Each side of a pallet truck's welded lifting carriage has to be closed between a front and a back wall that stand 118 mm apart; the lifting forces run through other plates, so this one stiffens the box and takes knocks from passing pallets. With heights from the floor, forks raised, and widths from the truck's centre line, its outer face follows those walls: at 330 mm from 150 to 483 high, leaning in to 283 at 540, then upright to a top plate at 634. A 25 mm shaft, 208 high and midway between the walls, must pass through it for fitting and removal, and 400 are needed a year.

Three flat strips would need two more seams on the outside, where they show. One strip folded twice needs none, and the bends stiffen it against knocks.

It is laser-cut from 5 mm S355, 118 mm wide to fit between the walls. Two opposite bends of about 40 degrees form the shoulder, with 10 mm inside radius, twice the thickness, so the plate folds without cracking.

The shaft's hole is 27 mm, leaving 1 mm all round. The wall therefore doesn't touch the shaft or need reaming with its bearings. The strip is symmetrical across its width, so the same piece turned round serves the other side.

CAD program (CadQuery, mm):

```python
"""Side wall."""

import math

import cadquery as cq

CAP_HEM = 634
CRANK_SHAFT = (255, 208)
SHAFT_D = 25
FORK_LOW = 150
CARRIAGE_FRONT, CARRIAGE_REAR, WALL_T, SIDE_T = 190, 320, 6, 5
CARRIAGE_HALF, NECK_HALF, SHOULDER_LOW, SHOULDER_HIGH = 330, 283, 483, 540
INSIDE_FRONT, INSIDE_REAR = CARRIAGE_FRONT + WALL_T, CARRIAGE_REAR - WALL_T

SIDE_PATH = [(CARRIAGE_HALF, FORK_LOW), (CARRIAGE_HALF, SHOULDER_LOW), (NECK_HALF, SHOULDER_HIGH), (NECK_HALF, CAP_HEM)]

# The inner face has the same bends, moved in by the thickness and down by the mitre.
lean = math.atan2(CARRIAGE_HALF - NECK_HALF, SHOULDER_HIGH - SHOULDER_LOW)
drop = SIDE_T * math.tan(lean / 2)
INNER_PATH = [
    (CARRIAGE_HALF - SIDE_T, FORK_LOW),
    (CARRIAGE_HALF - SIDE_T, SHOULDER_LOW - drop),
    (NECK_HALF - SIDE_T, SHOULDER_HIGH - drop),
    (NECK_HALF - SIDE_T, CAP_HEM),
]


def bend(corner):
    """Selects the edge across the wall at a corner (x, z) of the profile."""
    return cq.selectors.NearestToPointSelector((corner[0], 0, corner[1]))


wall = (
    cq.Workplane("XZ")
    .polyline(SIDE_PATH + INNER_PATH[::-1])
    .close()
    .extrude((INSIDE_REAR - INSIDE_FRONT) / 2, both=True)
    # inside of each bend
    .edges(bend(INNER_PATH[1]) + bend(SIDE_PATH[2]))
    .fillet(2 * SIDE_T)
    # outside of each bend
    .edges(bend(SIDE_PATH[1]) + bend(INNER_PATH[2]))
    .fillet(3 * SIDE_T)
)

shaft_hole = (
    cq.Workplane("YZ", origin=(CARRIAGE_HALF, 0, CRANK_SHAFT[1]))
    .circle(SHAFT_D / 2 + 1)
    .extrude(2 * SIDE_T, both=True)
)

result = wall.cut(shaft_hole)
```
